We need the arm that turns a car door lock's 45 degree rotation into at least 10 mm of rod movement each way, with 1 mm more for play. The rod pulls with 40 N, up to 23 degrees off square to the arm at rest, and the arm may take no more than 1.1 N m from the lock. It sits on a 7 mm shaft with two ears, 10.4 mm across, 2.4 mm wide and 1.4 mm long, whose line stands 76 degrees from the arm; a 12 mm E-clip, its gap toward the arm's far end, lies 1.6 mm behind the arm's front face. At the far end a plastic clip with a 6 mm bush snaps in, gripping up to 1.7 mm, and its 10.4 mm flange must sit 3.8 mm behind that same front face. It works in the damp inside of a door, and 100,000 are made a year.

Rod travel sets the length. The poorer direction gives R × (sin 68° − sin 23°), so 11 mm needs 20.5 mm. I take 21.2 mm, which costs 0.85 N m.

The arm is stamped from 1.5 mm DC01 steel and zinc plated. That thickness leaves 0.1 mm under the E-clip and suits the bush's grip. Stress in the arm's own plane is low: 40 N × 21.2 mm on the two webs beside the hub hole gives about 18 MPa in bending.

The hub hole is 7.15 mm with a 10.7 by 2.55 mm slot for the ears, turned so that the arm stands at its angle. The end hole is 6.2 mm, so the bush can swivel. At least 2.5 mm of metal surrounds both holes, more than the 1.5 thicknesses that piercing asks.

A 30 degree crank raises the end by 2.3 mm to the clip's level. It starts over 10 mm from the shaft's axis, clear of the E-clip. A small dimple stands in the E-clip's gap.

CAD program (FreeCAD, mm):

```python
"""Lever."""

import math

import FreeCAD as App
import Part
from FreeCAD import Vector

TAIL_D = 7
TAIL_EAR = 2.4
DRIVE_SPAN = 10.4  # of the ears within the lever
LEVER_T, LEVER_R, LEVER_ANGLE, HUB_R, END_R, END_HOLE = 1.5, 21.2, 14, 8.1, 5.6, 6.2
HUB_FLATS, HUB_CORNER, HUB_PLAY, DIE_ROLL = (130, 185), 3, 0.15, 0.4
CRANK_Y, CRANK_H, CRANK_ANGLE, CRANK_R = 11, 2.3, 30, 1.5
DIMPLE_AT, DIMPLE_ANGLE, DIMPLE_D, DIMPLE_H = 7, -22, 3.4, 1.1


def tan(degrees):
    return math.tan(math.radians(degrees))


def polar(r, degrees):
    """Clockwise from +y."""
    return Vector(r * math.sin(math.radians(degrees)), r * math.cos(math.radians(degrees)), 0)


def lever_plate(reach):
    """The outline; all of the hub's sides touch the circle of HUB_R."""
    taper = math.degrees(math.asin((HUB_R - END_R) / reach))
    sides = (90 - taper, *HUB_FLATS, 270 + taper)
    arcs = [[Vector(0, reach, 0) + polar(END_R, angle) for angle in (-sides[0], 0, sides[0])]]
    for a, b, r in zip(sides, sides[1:], (HUB_CORNER, HUB_CORNER, HUB_R)):
        center = polar((HUB_R - r) / math.cos(math.radians(b - a) / 2), (a + b) / 2)
        arcs.append([center + polar(r, angle) for angle in (a, (a + b) / 2, b)])
    edges = []
    for arc, following in zip(arcs, arcs[1:] + arcs[:1]):
        edges += [Part.Arc(*arc).toShape(), Part.makeLine(arc[2], following[0])]
    return Part.Face(Part.Wire(edges))


def bends(shape, *points):
    """Selects the sheet's edges across the lever at two points (y, z)."""
    return [
        min(shape.Edges, key=lambda edge: edge.CenterOfMass.distanceToPoint(Vector(0, y, z)))
        for y, z in points
    ]


def faces_up(face):
    u0, u1, v0, v1 = face.ParameterRange
    return face.normalAt((u0 + u1) / 2, (v0 + v1) / 2).z > 0.5


def along_x(edge):
    """Whether the edge is a straight line along x."""
    return abs(abs(edge.Vertexes[0].X - edge.Vertexes[-1].X) - edge.Length) < 1e-4


# The cranked sheet, from its side
crank_end = CRANK_Y + CRANK_H / tan(CRANK_ANGLE)
shift = LEVER_T / 2 * tan(CRANK_ANGLE / 2)
lower = [(CRANK_Y + shift, 0), (crank_end + shift, CRANK_H)]
upper = [(CRANK_Y - shift, LEVER_T), (crank_end - shift, CRANK_H + LEVER_T)]
side = [(-LEVER_R, 0), *lower, (2 * LEVER_R, CRANK_H), (2 * LEVER_R, CRANK_H + LEVER_T), *upper[::-1], (-LEVER_R, LEVER_T)]
outline = Part.makePolygon([Vector(-LEVER_R, y, z) for y, z in side + side[:1]])
sheet = Part.Face(outline).extrude(Vector(2 * LEVER_R, 0, 0))
sheet = sheet.makeFillet(CRANK_R, bends(sheet, upper[0], lower[1]))
sheet = sheet.makeFillet(CRANK_R + LEVER_T, bends(sheet, lower[0], upper[1]))
lever = sheet.common(lever_plate(LEVER_R).extrude(Vector(0, 0, LEVER_R)))

# Blanking rolls the edge of the outer face over
rolled = [edge for face in lever.Faces if faces_up(face) for edge in face.Edges if not along_x(edge)]
lever = lever.makeFillet(DIE_ROLL, rolled)

# The two holes
end_hole = Part.makeCylinder(END_HOLE / 2, LEVER_R, Vector(0, LEVER_R, 0))
hub_hole = Part.makeCylinder((TAIL_D + HUB_PLAY) / 2, LEVER_R)
ears_x, ears_y = DRIVE_SPAN + 2 * HUB_PLAY, TAIL_EAR + HUB_PLAY
ears = Part.makeBox(ears_x, ears_y, LEVER_R, Vector(-ears_x / 2, -ears_y / 2, 0))
ears = ears.makeFillet(0.3, [edge for edge in ears.Edges if abs(edge.tangentAt(edge.FirstParameter).z) > 0.9])
ears = ears.rotated(Vector(0, 0, 0), Vector(0, 0, 1), LEVER_ANGLE)
lever = lever.cut(end_hole).cut(hub_hole.fuse(ears))

# The dimple stands at the E-clip's gap, just clear of its prong
half_arc = math.atan(DIMPLE_H / (DIMPLE_D / 2))
dome_r = DIMPLE_D / 2 / math.sin(2 * half_arc)
dome = Part.makeSphere(
    dome_r,
    polar(DIMPLE_AT, DIMPLE_ANGLE) + Vector(0, 0, DIMPLE_H - dome_r),
    Vector(0, 0, 1),
    90 - math.degrees(2 * half_arc),
    90,
    360,
)
result = lever.fuse(dome.translated(Vector(0, 0, LEVER_T))).cut(dome)
Part.show(result)
```
